- Rear upper corner of a frame that keeps a power line out of a drone's propeller.
- It joins two carbon tubes of 8 mm outside diameter. Their axes lie in one plane and cross at 119.2°; take the crossing as datum.
- Both tubes end 6 mm short of the crossing.
- When the aircraft leans on a conductor, the longer tube brings up to 20 N along its axis.
- Propeller tips pass close by: stay within 20 mm of the tubes' axes.
- Works outdoors in the line's electric field, and every gram sits on an arm.
- Volume: 60 a year.

An odd angle and 60 pieces a year call for printing, so the corner is PA12 from powder. A conductive coat shields the nylon in the line's field, but only while it is joined to the tubes; behind an ordinary glue film it would float and could spark. So the glue must be a conductive epoxy, on tube ends sanded to the fibre, and must reach the coat at each sleeve's mouth.

Two sleeves of 13 mm outside diameter run 24 mm from the crossing, and a ball of 17 mm fills the corner between them. Each bore is blind and stops 6 mm from the crossing, so it sets the tube's depth by itself and the frame comes out to size without a gauge.

That leaves 18 mm of glued length. The area is π × 8 × 18 = 450 mm², so 20 N shears the glue by less than 0.05 MPa; the length is there to keep the tubes in line. The bores are 8.2 mm for the glue film, with a lead-in at the mouth, and leave 2.4 mm of wall.

The model, in CadQuery:

```python
"""Guard elbow."""

import cadquery as cq

GUARD_D = 8
CORNER_GAP = 6
CORNER_L = 24
GUARD_PEAK = (773, 120)
GUARD_BACK = (140, 108)
GUARD_FOOT = (92, 18)
GLUE_PLAY = 0.2


def xz(point, y=0):
    return cq.Vector(point[0], y, point[1])


def rod(a, b, d):
    run = b - a
    return cq.Workplane(cq.Plane(origin=a, normal=run)).circle(d / 2).extrude(run.Length)


def bore(mouth, floor, d, lead=0.5):
    """A hole with a lead-in at its mouth."""
    cone = cq.Solid.makeCone(d / 2 + lead, d / 2 - lead, 2 * lead, pnt=mouth, dir=floor - mouth)
    return rod(mouth, floor, d).union(cq.Workplane(obj=cone))


at = GUARD_BACK
first = GUARD_FOOT
second = GUARD_PEAK
through = False

corner = cq.Workplane("XZ").sphere(8.5)
ways = [(xz(to) - xz(at)).normalized() for to in (first, second)]
for way in ways:
    corner = corner.union(rod(way * 2, way * CORNER_L, GUARD_D + 5))
corner = corner.cut(bore(ways[0] * CORNER_L, ways[0] * CORNER_GAP, GUARD_D + GLUE_PLAY))
corner = corner.cut(
    bore(ways[1] * CORNER_L, ways[1] * (-CORNER_L if through else CORNER_GAP), GUARD_D + GLUE_PLAY)
)

result = corner
```
